Two spring-loaded jaws of a phone clamp must always move by equal amounts in opposite directions. A small wheel between their racks links them.

Datum: the wheel's axis.

- Racks: one on each side, module 0.8, 20 degree flanks, 3 mm thick. Their datum lines are 5.04 mm from the axis, tips at 4.24 and roots at 6.04 mm. Rack teeth are thinned by 0.12 mm for backlash.
- Fixed plastic pin, 3 mm, on a flat platform 6 mm across.
- Axial room: 4.1 mm from the platform to a screw head that turns separately. The wheel may touch that head only lightly, and must keep level with the racks, which start 0.2 mm from the platform.
- Tooth force: 10 N, when a user pulls one jaw and the wheel drags the other.
- Travel: 21 mm, by hand, greased.
- Quantity: 60,000 a year.

The racks' datum lines at 5.04 mm fit 12 teeth of module 0.8 with a profile shift of 0.3: 0.8 x (6 + 0.3) = 5.04. The shift also matters for strength, since 12 teeth at 20 degrees would be undercut below a shift of 0.298.

The tip radius is 5.84 mm and the root 4.04 mm, so both clear the racks by 0.2 mm.

I mould it in acetal, which runs well on a plastic pin and against plastic racks. The face is 3 mm wide, like the racks. With a form factor of 0.27, 10/(3 x 0.8 x 0.27) = 15 MPa at the tooth's root, well within acetal's strength.

The bore is 3.2 mm, with a lead-in on the side that goes onto the pin. On the other side a hub 5.6 mm across and 0.5 mm high takes up part of the free room, so the wheel cannot drift far out of the racks. The gate is on this hub, which keeps the teeth round.

CAD program (CadQuery, mm):

```python
"""Pinion."""

import math
import cadquery as cq

ARM_T = 3
GEAR_M = 0.8
GEAR_Z = 12
GEAR_SHIFT = 0.3
GEAR_PIN = 3
GEAR_HUB = 0.5


def tan(degrees):
    return math.tan(math.radians(degrees))


def polar(r, degrees):
    return r * math.cos(math.radians(degrees)), r * math.sin(math.radians(degrees))


pitch_r = GEAR_M * GEAR_Z / 2
base, tip, root = pitch_r * math.cos(math.radians(20)), pitch_r + GEAR_M * (1 + GEAR_SHIFT), pitch_r - GEAR_M * (1.25 - GEAR_SHIFT)
involute = lambda r: math.degrees(math.tan(math.acos(base / r)) - math.acos(base / r))
half = math.degrees(GEAR_M * (math.pi / 4 + GEAR_SHIFT * tan(20)) / pitch_r) + involute(pitch_r)
flank = [polar(r, half - involute(r)) for r in (base + (tip - base) * k / 5 for k in range(6))]
other, foot = [(x, -y) for x, y in flank], polar(root - 0.2, half)

tooth = (
    cq.Workplane("XY")
    .moveTo(*flank[0])
    .spline(flank[1:], includeCurrent=True)
    .lineTo(*other[-1])
    .spline(other[-2::-1], includeCurrent=True)
    .lineTo(foot[0], -foot[1])
    .lineTo(*foot)
    .close()
    .extrude(ARM_T)
)

pinion = cq.Workplane("XY").circle(root).extrude(ARM_T)
for k in range(GEAR_Z):
    pinion = pinion.union(tooth.rotate((0, 0, 0), (0, 0, 1), k * 360 / GEAR_Z))

pinion = pinion.union(cq.Workplane("XY").circle(2.8).extrude(-GEAR_HUB))

# pin hole with a 0.3 lead-in at the top
pinion = (
    pinion.faces(">Z")
    .workplane(origin=(0, 0, 0))
    .cskHole(GEAR_PIN + 0.2, GEAR_PIN + 0.2 + 2 * 0.3, 90)
)

result = pinion
```
